Please design the soft stop for a robot's elbow. It sits on a fixed post and is struck by the side of the swinging outer arm, from the left or from the right, with an estimated 13 kN in the worst crash.

The post is a 20 mm stub, 12 mm high, standing on a flat flange 58 mm across. Take the flange's top as zero. The arm's underside passes at +2 mm, and its side leans outward by about 6° as it rises. A lifting eye with a 17 mm collar sits on top of the stub, so it will not hold the stop down. Its ring is 28 mm wide, and its M6 shank runs down through the post and fixes it. The stop must stay on by itself and be replaceable by hand. The robot works indoors at room temperature; 600 are built a year.

Blows come from two sides and the part may turn on its post, so it is a plain ring. TPU is tough and elastic, and injection moulding gives the finished shape in one shot.

The ring is 57 mm wide at its foot, just inside the flange, and as high as the stub, 12 mm. After a 2.5 mm upright land it tapers to 50 mm at the top, with a 3 mm rounded edge.

The bore narrows from 19.8 to 19.4 mm. Stretched over the 20 mm stub, it grips without glue, most at the top, and can still be pulled off once the eye is unscrewed, as the bore does not pass the 28 mm ring. The eye must be tightened again afterwards, because it also holds the post.

A solid ring would have a section of 18 by 12 mm, which would sink and cool slowly. A groove 7 mm deep from below leaves walls of about 6 mm and a 5 mm roof. It also makes the stop softer at first: the outer wall bends inward until the groove closes, though the roof passes some of the blow to the inner wall from the start.

CAD program (FreeCAD, mm):

```python
"""Elbow buffer."""

import FreeCAD as App
import Part
from FreeCAD import Vector

EDGE_R = 3
PAD_D = 57
PAD_TOP_D = 50
PAD_H = 12
PAD_LAND = 2.5
PAD_POST_D = 20


def at_height(part, z):
    return [e for e in part.Edges if abs(e.BoundBox.ZMin - z) + abs(e.BoundBox.ZMax - z) < 0.01]


def buffer_coring():
    """The seat, stretched over the post, and the ring groove that keeps the walls even"""
    post, mid = PAD_POST_D / 2, (PAD_POST_D + PAD_TOP_D) / 4 + 1
    seat = Part.makeCone(post - 0.1, post - 0.3, PAD_H)
    groove = Part.makeCone(mid + 4, mid + 2, PAD_H - 5)
    groove = groove.cut(Part.makeCone(mid - 2.5, mid - 2, PAD_H - 5))
    groove = groove.makeFillet(1.5, at_height(groove, PAD_H - 5))
    return seat, groove


pad = Part.makeCylinder(PAD_D / 2, PAD_LAND)
pad = pad.fuse(Part.makeCone(PAD_D / 2, PAD_TOP_D / 2, PAD_H - PAD_LAND, Vector(0, 0, PAD_LAND))).removeSplitter()
pad = pad.makeFillet(EDGE_R, at_height(pad, PAD_H))
for hollow in buffer_coring():
    pad = pad.cut(hollow)

result = pad
Part.show(result)
```
